Inside the hollow lower arm of a robot, cables arrive in a conduit near one end and leave in another near the far end; at each place this part anchors the conduit's fitting to the arm's wall. Take the midpoint between two M5 screws that come through the wall 38 mm apart, across the arm, as datum. The screws reach 10 mm past the wall's inner face. The channel there is at least 53 mm deep from the wall and reaches 45 mm to one side and 35 to the other. The fitting has an M32 × 1.5 thread 8 mm long and a cap 38 mm across, and points along the arm. At one end a cable gland, M16 × 1.5 with a 20 mm cap, sits beside it. The load is only the pull and twist of the moving cables. With two to a robot, that makes 800 a year.

One block serves both ends: it has both threads, and the M16 one stays empty where no gland is needed. It is sawn from 6061 flat bar, then drilled and tapped, so it needs no tooling and no milled form.

The block is 65 × 20 × 40 mm. The M32 axis lies 21 mm below the wall, so that the 38 mm cap clears it by 2 mm. The M16 axis is 29.5 mm to the side: the two caps need 19 + 10 = 29 mm, and 5.5 mm of metal stays between the threads.

The two M5 threads are 11.5 mm deep and pass either side of the large bore. The 20 mm thickness is more than the fitting's thread needs, but gives the block a broad foot against tipping when the cables pull.

The part in CadQuery (millimetres):

```python
"""Conduit clamp."""

import math
import cadquery as cq

PITCH = {5: 0.8}
DRILL_POINT = 140


def tapped(size, thread):
    """A drilled hole below the origin; thread: the depth that is tapped to size."""
    r = (size - PITCH[size]) / 2
    depth = thread + math.ceil(3 * PITCH[size])
    point = r / math.tan(math.radians(DRILL_POINT / 2))
    return (
        cq.Workplane("XZ")
        .polyline([(0, -depth - point), (r, -depth), (r, -thread), (size / 2, -thread), (size / 2, 0), (0, 0)])
        .close()
        .revolve(360, (0, 0, 0), (0, 1, 0))
    )


GLAND_THREAD = 32
CLAMP_SPOTS = [(-19, 0), (19, 0)]

CLAMP_X, CLAMP_T, CLAMP_H, CLAMP_AXIS, CLAMP_LEAD_X = (-25, 40), 20, 40, 21, 29.5  # stands on the arm's wall and takes a conduit fitting and a gland

clamp = (
    cq.Workplane("XZ")
    .moveTo(sum(CLAMP_X) / 2, -CLAMP_H / 2)
    .rect(CLAMP_X[1] - CLAMP_X[0], CLAMP_H)
    .moveTo(0, -CLAMP_AXIS)
    .circle(GLAND_THREAD / 2)
    .moveTo(CLAMP_LEAD_X, -CLAMP_AXIS)
    .circle(16 / 2)
    .extrude(CLAMP_T / 2, both=True)
)

for x, y in CLAMP_SPOTS:
    clamp = clamp.cut(tapped(5, 11.5).translate((x, y, 0)))

result = clamp
```
